- Links a motor's crank to the moving deck of a motion platform, through a ball-jointed rod end at each end.
- Eye centres 298 mm apart, measured along the rod.
- Rod ends: M10 male, right-hand. From the eye's centre the thread starts at 22 mm and the shank ends at 58 mm. Each is locked by a standard nut, 8.4 mm thick and 16 mm across flats.
- Up to 2,300 N, push and pull, reversing many times a second.
- The rod moves with the load, so its mass costs motor torque.
- The length is set once, at assembly.
- Dry rooms, in plain view.
- 600 a year.

The load is small for any metal rod of this length; the threads decide the section. A 20 mm outside leaves 5 mm of wall round an M10 thread. At that weakest section 2,300 N gives 2,300 / 236 = 10 MPa. Buckling over 298 mm would take over 50 kN.

I use thick-walled 6061-T6 tube with an 8 mm bore. It weighs about 150 g, roughly a third of the same tube in steel. The bore also saves most of the drilling before tapping.

The tube is 218 mm long, so each end face lies 40 mm from its eye. That leaves room for the lock nut and puts 18 mm of shank in the tube, 1.8 diameters, which suits aluminium. The threads are 22 mm deep, so the eyes can be screwed further in to set the length.

Each end is faced square for the nut and chamfered 1 mm. The tube is powder-coated, with the threads and both end faces masked: a coating under the lock nuts would creep and let them loosen.

The model, in OpenSCAD:

```openscad
// Rod.

$fn = 96;

ROD_LENGTH = 298;
EYE_SEAT = 40;
ROD_D = 20;
ROD_BORE = 8;
ROD_TAP = 22;
TUBE_L = ROD_LENGTH - 2 * EYE_SEAT;
CHAMFER = 1;
TAP_D = 10;
eps = 0.01;

module chamfered_cylinder(d, h, c) {
    hull() {
        cylinder(d = d - 2 * c, h = h);
        translate([0, 0, c])
            cylinder(d = d, h = h - 2 * c);
    }
}

difference() {
    chamfered_cylinder(ROD_D, TUBE_L, CHAMFER);

    translate([0, 0, -eps])
        cylinder(d = ROD_BORE, h = TUBE_L + 2 * eps);

    translate([0, 0, -eps])
        cylinder(d = TAP_D, h = ROD_TAP + eps);
    translate([0, 0, TUBE_L - ROD_TAP])
        cylinder(d = TAP_D, h = ROD_TAP + eps);
}
```
